- Two of these, one on each side of a steel coupling tube, let the front half of a vehicle pitch by ±25°.
- Distances count from the tube's axis, outward.
- The tube has a flat at 46 mm, about 56 mm wide.
- The front frame's cheek plate begins at 76 mm. It holds a fixed 30 mm pin that points inward and ends at 50 mm. Grease comes through a hole along the pin's middle.
- Between pin and trunnion goes a bronze bush: 38 mm outside, 24 mm long, with a flange 50 mm across and 2 mm thick on the outer end. The flange needs 0.5 mm of play to the cheek.
- Load across the pin, at 63 mm: 22 kN from steering, 45 kN in a rare blow.
- Both bushes must lie in one line.
- Four a year, greased, in mud.

What is needed is a seat for the bush that stands firmly on the flat. A plain ring does it, turned from S355, which welds well to the steel tube.

Its length follows from the gap: 76 - 46 - 2 - 0.5 = 27.5 mm. The bush's 24 mm fit in, with 3.5 mm of room behind them for grease.

The outside is 54 mm, nearly the full width of the flat, and covers the bush's flange. With the 38 mm bore the wall is 8 mm. In the rare blow 45 kN acts 17 mm above the flat, and bends the ring's root with 66 MPa.

Welding would pull the seat out of line. The ring is therefore turned with a 35 mm bore and bored to the model's 38 mm afterwards, and half a turn of the tube in a dividing head brings the opposite one into the same axis.

The model, in FreeCAD:

```python
"""Trunnion. z = 0 lies on the tube's flat, 46 mm from the tube's axis; z points outward."""

import FreeCAD as App
import Part
from FreeCAD import Vector

EYE_PLAY = 0.5
BOSS_D = 60
BUSH_FLANGE = 2
PIVOT_BUSH_D = 38
TRUNNION_FLAT = 46
CHEEK_Y = 76

TRUNNION_L = CHEEK_Y - BUSH_FLANGE - EYE_PLAY - TRUNNION_FLAT
d = BOSS_D - 6
bore = PIVOT_BUSH_D
length = TRUNNION_L
edge = 0.5

piece = Part.makeCylinder(d / 2, length).cut(Part.makeCylinder(bore / 2, length))
rims = [e for e in piece.Edges if isinstance(e.Curve, Part.Circle)]

result = piece.makeChamfer(edge, rims)
Part.show(result)
```
